At the far end of a small ball screw slide, a plate steadies the screw's last journal and serves as the travel's end stop. Measure from the screw's axis and the base's end face, outward positive.

- Base: 26 mm wide, M3 threads 18.75 below the axis at ±9.25, 2 mm dowels 19.4 below at ±4.5, standing out 2 mm. The table lies 22 below and must stay clear.
- Bearing: 4 x 8 x 3 mm with a thin outer ring, from 0 to 3. Its true centre may lie 0.1 mm off the nominal axis.
- Journal: ends at 3.3, with a slot that a screwdriver must reach from outside.
- Stop: four screw heads, ±7.8 sideways and ±4.5 in height, strike the inner face with 170 N in all.
- Side covers 1 mm thick may be added and need a fixing; total width up to 32 mm.

Dry room, 1,200 plates a year.

The bearing has to settle where the screw wants it, and a press fit would pinch its thin ring. Its seat is therefore 8.2 mm across, and retaining compound fills the play. The shoulder behind it is bored to 7.4 mm, so it touches only the outer ring. A 7 mm opening then lets a screwdriver reach the journal.

Thickness comes from the foot: 2 mm under each M3 head plus the 3 mm head makes 5 mm, with nothing standing out. The notches for the heads open downward, and the plate's bottom edge stays 0.3 mm above the table.

If the upper two heads strike first, the foot screws share 170 × 26.2 / 2.95 = 1.51 kN. That is within the clamp of two well-tightened M3 screws.

I mill it from 6061-T6 and anodise it. Seat and dowel holes are cut in one holding, so that this plate uses up little of the seat's play. The inner 4 mm is 26 mm wide and the outer lip 28 mm, so a cover tucks in behind the lip and fixes to an M2 thread in each edge.

The part in CadQuery (millimetres):

```python
"""End plate. z = 0 is the outer face."""

import cadquery as cq

AXIS_Z = 22  # the screw above the mounting face
LEAD_IN = 0.3
REAM_SHORT = 0.6
SLIP = 0.02
M2, M2_5, M3 = 2, 2.5, 3
PITCH = {M2: 0.4, M2_5: 0.45, M3: 0.5}
CLEAR = {M2: 2.2, M2_5: 2.7, M3: 3.4}
CAP_HEAD_D = 5.5
RUNNER_H = 10
SADDLE = 6.8  # from the screw down to the runner's top
BASE_W = 26
BASE_T = 6.5
RAIL_Z = AXIS_Z - SADDLE - RUNNER_H
FOOT_Z, FOOT_SCREWS_Y, FOOT_GRIP = BASE_T / 2, (-9.25, 9.25), 2
DOWEL_D = 2
DOWEL_Z = RAIL_Z / 2
DOWELS_Y = (-4.5, 4.5)
DOWEL_IN_PLATE = 2.4
PLATE_W, STEP_H, STEP_T = 28, 32.5, 4
PLATE_LIFT = 0.3  # only the base bears on the mounting face
FOOT_HOLE_D, FOOT_NOTCH_W = CLEAR[M3], CAP_HEAD_D + 0.4
PLATE_LOW, STEP_TOP = PLATE_LIFT - AXIS_Z, STEP_H - AXIS_Z  # from the screw
PLATE_DOWELS = [(y, DOWEL_Z - AXIS_Z) for y in DOWELS_Y]
END_PLATE_T, END_OPENING_D = 5, 7
END_SEAT_PLAY = 0.2  # filled with retaining compound, so that the bearing sets in line with the nut
END_SHOULDER_D = 7.4  # the shoulder touches the bearing's outer ring only
END_SIDE_Z = AXIS_Z
SIDE_THREAD = 4
END_BEARING = (4, 5.2, 8, 3)


def drill_depth(d, thread):
    """Depth of the tap drill's full diameter under a blind thread."""
    return thread + 1.6 * PITCH[d]


def ream_drill(d):
    return round(d - 0.2, 1)


lip_t = END_PLATE_T - STEP_T
low = FOOT_Z - AXIS_Z
seat_d = END_BEARING[2] + END_SEAT_PLAY
dowel_hole_d = DOWEL_D + SLIP / 2

outer = cq.Workplane("XY", origin=(0, (PLATE_LOW + STEP_TOP) / 2, 0))
lip = outer.box(PLATE_W, STEP_TOP - PLATE_LOW, lip_t, centered=(True, True, False))
step = outer.box(BASE_W, STEP_TOP - PLATE_LOW, END_PLATE_T, centered=(True, True, False))

# MR84 seat, with play for retaining compound: a press would pinch the thin ring
plate = (
    lip.union(step)
    .faces(">Z").workplane(origin=(0, 0, 0))
    .hole(END_OPENING_D)
    .faces(">Z").workplane(origin=(0, 0, 0))
    .cskHole(seat_d, seat_d + 2 * LEAD_IN, 90, depth=END_BEARING[3])
    .faces(">Z").workplane(origin=(0, 0, 0))
    .hole(END_SHOULDER_D, END_BEARING[3] + REAM_SHORT)
)

# the plate's fastening to the base
notches = (
    cq.Workplane("XY")
    .pushPoints([(y, low - FOOT_Z / 2) for y in FOOT_SCREWS_Y])
    .slot2D(FOOT_Z + FOOT_NOTCH_W, FOOT_NOTCH_W, 90)
    .extrude(END_PLATE_T - FOOT_GRIP)
)
plate = (
    plate.cut(notches)
    .faces(">Z").workplane(origin=(0, 0, 0))
    .pushPoints([(y, low) for y in FOOT_SCREWS_Y])
    .hole(FOOT_HOLE_D)
    .faces(">Z").workplane(origin=(0, 0, 0))
    .pushPoints(PLATE_DOWELS)
    .cskHole(dowel_hole_d, dowel_hole_d + 2 * LEAD_IN, 90, depth=DOWEL_IN_PLATE)
    .faces(">Z").workplane(origin=(0, 0, 0))
    .pushPoints(PLATE_DOWELS)
    .hole(ream_drill(dowel_hole_d), DOWEL_IN_PLATE + REAM_SHORT)
)

for side in (-1, 1):
    face = cq.Workplane("YZ", origin=(side * BASE_W / 2, END_SIDE_Z - AXIS_Z, lip_t + STEP_T / 2))
    plate = plate.cut(face.circle(M2 / 2).extrude(-side * SIDE_THREAD))
    plate = plate.cut(face.circle((M2 - PITCH[M2]) / 2).extrude(-side * drill_depth(M2, SIDE_THREAD)))

result = plate
```
